- Closes the underside of a machine's switchgear cabinet against chipboard dust. No cable or hose passes here.
- Measures: x forwards from the rear wall's inner face, y either way from the middle.
- Four feet carry it at y 490 to 650, up to x 69 and from x 594.
- The walls are 2.28 mm steel sheet. End walls: inner faces at y 647.7. Front wall: rear face at x 586.4, out to y 490.
- Beyond y 490 the cabinet runs on forwards as two pedestals, closed at x 668.8. Each pedestal's inner side wall lies between y 490 and 492.3 and starts at x 578.7. The floor must show the welder where it goes.
- Two uprights stand at x 287 to 317, y 325, and carry about 10 kg of switchgear between them.
- 300 a year.

This part shuts the cabinet, holds two lightly loaded uprights and sets the pedestals' side walls. A flat laser-cut sheet of S235 does all three. It is 2.28 mm thick like the walls, so both sides of a weld to them heat alike.

The blank is 1,295.4 x 668.7 mm and fills the space between rear and end walls. The middle of its front edge is cut back to x 586.4, where it butts against the front wall. The two parts left standing run on into the pedestals.

At each inner corner a notch 8.2 mm deep and 2.5 mm wide takes the rear end of a side wall. The notch's outer side sets the wall across the cabinet, and its end sets it lengthwise to 0.5 mm, so the welder needn't measure.

There are no other openings. Each notch runs from y 489.8 to 492.3, hardly wider than the side wall, to keep dust out. At twice the sheet's thickness, 4.6 mm, a hole of 2.3 x 8.2 mm would stay open beside the wall. As it is, the wall's weld closes the 0.2 mm beside it and the 0.5 mm behind it. The floor is coated with the finished cabinet.

The model, in OpenSCAD:

```openscad
// Floor panel. x = 0 lies 338.72 in front of the rear wall's inner face.

$fn = 96;

SHEET = 2.28;
CABINET_L = 1300;
BACK_X = -341;
BOW_ROOT_X = 332;
PEDESTAL_W = 160;
RECESS_W = CABINET_L - 2 * PEDESTAL_W;
FRONT_X = 250;
CHEEK_LAP = 10;  // behind the front panel
CHEEK_PLAY = 0.2;  // beside the cheek in its notch; the weld closes it
FLOOR_FRONT = BOW_ROOT_X - 2;
SIDES = [-1, 1];

// Rectangle from x0 to x1, centred on the x axis
module oblong(x0, x1, width) {
    translate([x0, -width / 2])
        square([x1 - x0, width]);
}

module floor_panel() {
    linear_extrude(SHEET)
        difference() {
            oblong(BACK_X + SHEET, FLOOR_FRONT, CABINET_L - 2 * SHEET);
            oblong(FRONT_X - SHEET, BOW_ROOT_X, RECESS_W + 2 * SHEET);
            for (s = SIDES)
                translate([FRONT_X, s * (RECESS_W + SHEET - CHEEK_PLAY) / 2])
                    square([2 * CHEEK_LAP + 1, SHEET + CHEEK_PLAY], center = true);  // notches that locate the cheeks
        }
}

floor_panel();
```
